A robot's ball-shaped head has a service opening at the back, closed by a cover flush with the skin. This part gives the cover's left edge something to be screwed to.

From the ball's centre, seen from behind:
- Shell: outside radius 147 mm, wall 3.5 mm, rigid PVC.
- Opening: 176 mm wide, from 85 mm below to 72 mm above, corner radius 3. The part must go in through it.
- Cover: 3.5 mm thick, with a gap of 1.2 mm all round, held by M3 screws 80 mm to the left, 77 below and 64 above, square to the ball.
- The screws are undone at each service, for years.
- No screws may show on the shell beside the cover.
- Hands may pull on the cover with 50 N.
- One per head, 200 a year.

Since no screws may show beside the cover, the strip is bonded to the inside of the shell. It must follow the ball closely for that, and at 200 a year printing in PA12 gives the curve without a mould.

It runs from 70 to 100 mm to the left. The opening's edge is at 88, so 12 mm lies behind the shell for glue and 18 mm behind the cover and its gap. Over the strip's height that is about 12 × 157 = 1,900 mm² of bond, and more on the curve. The screws sit 14 mm from its middle, so a pull on the cover prises its far edge: 50 × 14 / (157 × 12² / 6) = 0.19 MPa, less the 50 / 1,900 = 0.03 MPa that presses the strip to the shell. Spread over the height, that leaves about 0.16 MPa; a methacrylate glue bears several MPa.

The outer face lies 3.65 mm below the skin: the wall plus 0.15 mm of glue. The strip is 156.8 mm high, 0.2 less than the opening, so it passes through. A print may come out 0.5 mm longer; turned on its side, it still has over 18 mm to spare in the opening's width.

Threads in nylon would wear, so two 4 mm holes, square to the ball, take brass M3 inserts. The 6 mm thickness houses their 4 mm length.

The model, in CadQuery:

```python
"""Left cover strip."""

import math
import cadquery as cq

WALL = 3.5
BOND = 0.15  # glue line
BACKING = 6  # thickness of the strips behind the covers
RIB_PLAY = 0.1
INSERT_D = 4
SKIRT_R = 305
HEAD_R = 147
COVER_Z = (-85, 72)
COVER_SCREWS = [(80, z) for z in (-77, 64)]
COVER_STRIP = (70, 100)


def on_head(x, z, way):
    """A workplane on the ball, toward the front (-1) or the back (1); its normal points outward."""
    point = (x, way * math.sqrt(HEAD_R**2 - x * x - z * z), z)
    return cq.Workplane(cq.Plane(origin=point, normal=point))


def ball_layer(outer, inner):
    return cq.Workplane("XY").sphere(HEAD_R - outer).cut(cq.Workplane("XY").sphere(HEAD_R - inner))


def strip_outline(across, heights):
    return (
        cq.Workplane("XZ")
        .center(sum(across) / 2, sum(heights) / 2)
        .rect(across[1] - across[0], heights[1] - heights[0])
    )


def make_left_cover_strip():
    """No higher than the opening through which it goes in."""
    outline = strip_outline(COVER_STRIP, (COVER_Z[0] + RIB_PLAY, COVER_Z[1] - RIB_PLAY))
    strip = ball_layer(WALL + BOND, WALL + BOND + BACKING).intersect(outline.extrude(-(SKIRT_R + WALL)))
    for x, z in COVER_SCREWS:
        strip = strip.cut(on_head(x, z, 1).circle(INSERT_D / 2).extrude(-(WALL + BACKING + 4)))
    return strip


result = make_left_cover_strip()
```
